- Closes the rear of the throat where seed cups enter the bottom of a potato planter's hopper.
- Datum: wheel axle centre, x rearward, z up.
- The cups are 60 mm rings, 102 mm apart on their chain. They swing up round the axle and rise centred on x = 77.6. Keep 5 mm clear of them.
- Two tower walls, 76 mm apart over their outer faces, end at x = 78 between z = -31 and z = 87.
- The hopper's lower opening meets this part along an edge that falls from z = 87 at the walls to z = 36 at the rear, x = 116.
- Seed of 37 mm and up should stay in; loose soil should get out.
- Yearly need: 1,000.

The guard has to follow round cups closely without touching them, so it is a half-round U. It is laser-cut from 2 mm S235, rolled, welded to the walls and hopper, and painted. The outside radius is 38 mm, which runs straight into the walls' outer faces. The inside radius is 36 mm, leaving about 6 mm round a 30 mm cup radius. That gap is far too small for seed.

The top edge is cut to the hopper's opening. The U is therefore 118 mm high at its ends and only 67 mm at the rear. The bottom is level and open, so soil drops through.

The weak spot is that 67 mm is less than the 102 mm between cups. For part of each cycle no cup fills the rear of the guard, and only the next one coming up blocks the way. I estimate that a 35 mm tuber can then escape, just under the grade. This needs testing.

The part in CadQuery (millimetres):

```python
"""Throat guard. The wheel axle's centre is at x = 0, z = 263 here."""

import cadquery as cq

SHEET = 2
WALL_Y = 38
WALL_Z = 232
THROAT_X, THROAT_TOP = 78, 350  # top
APEX = cq.Vector(59, 0, 264)
RIM_A = 260
RIM_B = 220
RIM = cq.Plane(cq.Location((259, 0, 650), (0, 29, 0)))


def seed_room():
    """The inside of the hopper's cone."""
    rings = [
        cq.Wire.makeEllipse(
            RIM_A * size,
            RIM_B * size,
            APEX + (RIM.origin - APEX) * size,
            RIM.zDir,
            RIM.xDir * -1,
        )
        for size in (1, 0.05)
    ]
    return cq.Workplane(obj=cq.Solid.makeLoft(rings, True))


def guard_face():
    # the hollow side of a block around the throat's round end
    margin = WALL_Y + 10
    block = (
        cq.Workplane("XY", origin=(THROAT_X, 0, WALL_Z))
        .moveTo(0, -WALL_Y)
        .threePointArc((WALL_Y, 0), (0, WALL_Y))
        .lineTo(0, margin)
        .lineTo(margin, margin)
        .lineTo(margin, -margin)
        .lineTo(0, -margin)
        .close()
        .extrude(THROAT_TOP - WALL_Z)
    )
    return block.cut(seed_room()).faces("%CYLINDER").val()


outside = guard_face()
result = cq.Workplane(obj=outside.thicken(SHEET))
```
